- Takes the blow when a tracked mower is driven into a post or tree, and meets an upright post before the tracks do.
- Load: 2,000 N rearward at the middle, with no lasting bend.
- Datum: x forward, y from the centreline, z up from the ground.
- Frame: two flat ends at x 408, each with an M8 thread along x at y ±275, z 292.
- The tracks' outer edges are at y ±425; their foremost point is at x 396.
- Below, a deck with a flap reaches x 419 and stays under z 250.
- Two caps of 49 x 24 x 2 mm, drawn as a part of their own, are welded over the bumper's ends.
- It must come off with a spanner from the front.
- Branches, rain, scraped paint. 600 a year.

Between the bolts the bumper is a 550 mm beam, loaded in the middle with 275 N m. Box tube of 50 x 25 x 2 mm, with its corners rounded to 3 mm, has a section modulus of about 2,290 mm³ in that direction, so it sees 120 MPa, about half the yield of S235. Set with its 50 mm side upright, it offers a tall face to a branch and adds only 25 mm to the length.

The ends must cover the tracks at y ±425. They sweep back by 28°, so that a post met off-centre slides past and does not hook. Tube bending does this in one piece; the 100 mm radius is four times the tube's depth, which keeps the walls from buckling.

A bolt through both walls would crush the tube. The front wall therefore has 12.5 mm holes that admit a sleeve, and the rear wall has 9 mm holes. The bolt clamps the rear wall through the sleeve, from the front.

The model, in build123d:

```python
"""Bumper. The origin is the middle of the tube, which lies at x 420.5, y 0, z 292 on the mower."""

from math import cos, radians, sin
from build123d import *

SIDES = (-1, 1)  # right, left
CLEAR = {3: 3.4, 4: 4.5, 5: 5.5, 6: 6.6, 8: 9, 10: 11}  # clearance holes by thread


def polar(r, angle, about=(0, 0)):
    return about[0] + r * cos(radians(angle)), about[1] + r * sin(radians(angle))


BUMPER_W = 25
BUMPER_H = 50
BUMPER_WALL = 2
BUMPER_CORNER = 3
BUMPER_KNEE = 358
BUMPER_SWEEP = 28
BUMPER_R = 100
BUMPER_LEG = 76
BUMPER_BOLT_Y, BUMPER_SLEEVE_D = 275, 12


def at_x(x):
    return Plane.YZ.offset(x)


def bumper_tip(side):
    x, y = polar(BUMPER_LEG, 90 + BUMPER_SWEEP, (0, BUMPER_KNEE))
    return Plane((x, side * y, 0), x_dir=(0, 0, 1), z_dir=(x, side * (y - BUMPER_KNEE), 0))


with BuildPart() as bumper:
    with BuildLine() as path:
        FilletPolyline(bumper_tip(-1).origin, (0, -BUMPER_KNEE), (0, BUMPER_KNEE), bumper_tip(1).origin, radius=BUMPER_R)
    with BuildSketch(bumper_tip(-1)):
        RectangleRounded(BUMPER_H, BUMPER_W, BUMPER_CORNER)
        RectangleRounded(BUMPER_H - 2 * BUMPER_WALL, BUMPER_W - 2 * BUMPER_WALL, BUMPER_CORNER - BUMPER_WALL, mode=Mode.SUBTRACT)
    sweep(path=path.line)
    with Locations(at_x(BUMPER_W / 2)):
        with Locations(*[(s * BUMPER_BOLT_Y, 0) for s in SIDES]):
            CounterBoreHole(CLEAR[8] / 2, (BUMPER_SLEEVE_D + 0.5) / 2, BUMPER_W / 2, BUMPER_W)

result = bumper.part
```
